Closing panel for the front of a wheeled medical cabinet. Behind it are mains and 48 V supplies, so it must be earthed, and it should come off with a screwdriver.

Heights are from the floor, x from the cabinet's middle, seen from outside.
- The cabinet is 360 mm wide. Its side walls, in 1.5 mm steel, turn in across the front by 45 mm each, flat from x = ±165 inward.
- The base plate's top is at 112 mm and the upper plate's underside at 835 mm. Both stand proud of the front.
- A hand rail, 12 mm thick, runs across the front from 759 to 799 mm high, 14 mm off the walls. Over it the top's skirt hangs down to 823 mm, 26 mm off the walls.
- A patient's handpiece has its cord coming out at x = -90, height 725 mm, through an M12 cable gland.
- The earth lead ends near x = 0, height 190 mm, on an M4 stud.

It gets knocks from knees and couches, and is wiped with disinfectant. Allow for 1,500 cabinets a year.

The side walls already form a stiff frame, so a flat sheet is enough. It is laser cut from 1.5 mm DC01 and powder coated, with no bends to pay for. Steel takes knocks and carries the earth connection.

It is 320 mm wide, which overlaps each turned-in wall by 25 mm and stays on their flats. It is 722 mm high, from 112.5 to 834.5 mm, so 0.5 mm is free under and over it. At 2.7 kg one person can hold it while fitting it.

Six 4.5 mm holes, at x = ±148 and heights of 140, 470 and 811 mm, take tapping screws straight into the walls. The middle pair nearly halves the free edge, which would otherwise bow and rattle.

The upper pair lies midway between rail and skirt, with 12 mm to each, so a plain screwdriver goes straight in. At 800 mm its axis would lie only 1 mm over the rail's top edge, and the rail would be in the driver's way. The walls' designer is asked to move the upper pilot holes up by 11 mm, from 800 to 811 mm, to suit. One wall, turned round, serves either side of the cabinet, so the rear panel's designer is asked to move that panel's upper pair to 811 mm as well. With its screws out, the panel comes out bottom first, under the rail.

The cord's gland has a 12.5 mm hole, and the earth stud is pressed into a 4 mm one. The stud goes in before coating, and its thread and a circle of 12 mm round it on the inside are masked, as the coat would insulate the earth lug. The corners are rounded by 3 mm, and the edges that a hand meets are broken before coating.

The model, in CadQuery:

```python
"""Front panel, drawn lying flat: x from the cabinet's middle, y is the height over the floor, and z points outward from the walls' front."""

import cadquery as cq

DECK = 850  # floor to the arm's mounting face
CLEAR = {2: 2.4, 2.5: 2.9, 3: 3.4, 4: 4.5, 5: 5.5, 6: 6.6, 8: 9}
SKIN = 1.5
TOP_T = 3
CASTOR_H = 100
BASE_T = 12
ARM_PLATE_T = 12
BASE_TOP, FRAME_TOP = CASTOR_H + BASE_T, DECK - TOP_T - ARM_PLATE_T
END_W, END_SCREW_X, END_ROWS = 320, 148, (140, 470, 811)  # the top row lies midway between rail and skirt, for the screwdriver
CORD_AT = (-90, DECK - 125)
END_STUD = (0, 190)

WALL_Z = (BASE_TOP + 0.5, FRAME_TOP - 0.5)
END_SCREWS = [(x, z) for z in END_ROWS for x in (-END_SCREW_X, END_SCREW_X)]

low, high = WALL_Z
panel = (
    cq.Workplane("XY")
    .center(0, (low + high) / 2)
    .rect(END_W, high - low)
    .extrude(SKIN)
    .edges("|Z")
    .fillet(3)
    .faces(">Z")
    .workplane(origin=(0, 0, 0))
    .pushPoints(END_SCREWS)
    .hole(CLEAR[4])
    .pushPoints([END_STUD])
    .hole(4)
    .pushPoints([CORD_AT])
    .hole(12.5)
)

result = panel
```
